A wheel hub holds two planetary stages of module 2.5 in oil, with suns of 15 and 21 teeth and planets of 36 and 33. The planets are cut with a profile shift of -0.3, and they need fixed internal teeth to roll in. From the inboard end, a fixed carrier offers a seat 227.85 mm in diameter and 24 mm long; the first planets run from 46 to 68 mm and the second from 97 to 147 mm; the hub's cover follows at 148 mm, and the hub turns outside with a 254 mm bore. The teeth pass up to 7.4 kN m to the carrier, and 20 are made a year.

Both stages come to the same ring: 15 + 2 × 36 = 21 + 2 × 33 = 87 teeth. One long ring therefore serves both and keeps them in line. It is turned from 42CrMo4 tube, 248 mm outside and 147 mm long, which leaves 3 mm to the turning hub and 12.7 mm of wall behind the tooth gaps.

A collar at the inboard end, bored to 228 mm, sits on the carrier. The tooth gaps are only 222.5 mm across, so the broach runs out freely into the collar.

Six radial 10 mm dowels take the torque: 7,400 / 0.114 / 6 = 10.8 kN each, or 138 MPa in shear. Their holes are reamed through ring and carrier together, so the two stay a pair.

Only the teeth are hardened. Hardening the whole ring would distort the collar and its dowel holes.

The model, in CadQuery:

```python
"""Ring gear. z runs outboard along the wheel's axis; the ring's inboard end is at z = 176."""

import math
import cadquery as cq


def cos(degrees):
    return math.cos(math.radians(degrees))


def sin(degrees):
    return math.sin(math.radians(degrees))


def tan(degrees):
    return math.tan(math.radians(degrees))


def polar(radius, degrees):
    return radius * cos(degrees), radius * sin(degrees)


def circle_of(diameter, count):
    return [polar(diameter / 2, 360 * k / count) for k in range(count)]


MODULE, BACKLASH, SHIFT = 2.5, 0.12, 0.3
RING_TEETH = 87
RING = (RING_TEETH, -SHIFT, 212, 222.5, -BACKLASH)  # broached: the gaps from bore to root
RING_OD, RING_SEAT, RING_Z = 248, 228, (176, 200, 323)
RING_DOWELS = 6
DOWEL = (10, 24)
LEAD = 0.5  # lead-in chamfer on square outside corners


def flanks(teeth, shift, root, tip, play):
    """Three points on each involute flank of the broach; its first tooth, which cuts a gap of the ring, is centred on +x."""
    base = MODULE * teeth * cos(20)

    def involute(d):
        a = math.acos(min(base / d, 1))
        return math.degrees(math.tan(a) - a)

    half = math.degrees((math.pi / 2 + 2 * shift * tan(20) - play / MODULE) / teeth) + involute(MODULE * teeth)
    sizes = [root, (root + tip) / 2, tip]
    return [
        [polar(d / 2, 360 * k / teeth - side * (half - involute(d))) for d in sizes[::side]]
        for k in range(teeth)
        for side in (1, -1)
    ]


def broach(teeth, shift, bore, root, play, z0, z1):
    sides = flanks(teeth, shift, bore - 0.4, root, play)
    outline = cq.Workplane("XY", origin=(0, 0, z0)).moveTo(*sides[0][0]).threePointArc(*sides[0][1:])
    for start, middle, end in sides[1:]:
        outline = outline.lineTo(*start).threePointArc(middle, end)
    return outline.close().extrude(z1 - z0)


def radial_holes(body, diameter, depth):
    """The dowel holes between ring gear and ring carrier."""
    z = (RING_Z[0] + RING_Z[1]) / 2
    for x, y in circle_of(diameter, RING_DOWELS):
        plane = cq.Plane(origin=(x, y, z), xDir=(0, 0, 1), normal=(-x, -y, 0))
        body = body.cut(cq.Workplane(plane).circle(DOWEL[0] / 2).extrude(depth))
    return body


def ring_gear_section():
    outer, seat, bore = RING_OD / 2, RING_SEAT / 2, RING[2] / 2
    z0, z1, z2 = RING_Z
    return cq.Workplane("XZ").polyline([
        (seat + LEAD, z0),
        (outer - LEAD, z0),
        (outer, z0 + LEAD),
        (outer, z2 - LEAD),
        (outer - LEAD, z2),
        (bore + LEAD, z2),
        (bore, z2 - LEAD),
        (bore, z1 + LEAD),
        (bore + LEAD, z1),
        (seat, z1),
        (seat, z0 + LEAD),
    ]).close()


ring = ring_gear_section().revolve(360, (0, 0, 0), (0, 1, 0))
ring = radial_holes(ring, RING_OD, 12)
ring = ring.cut(broach(*RING, *RING_Z[1:]))

result = ring
```
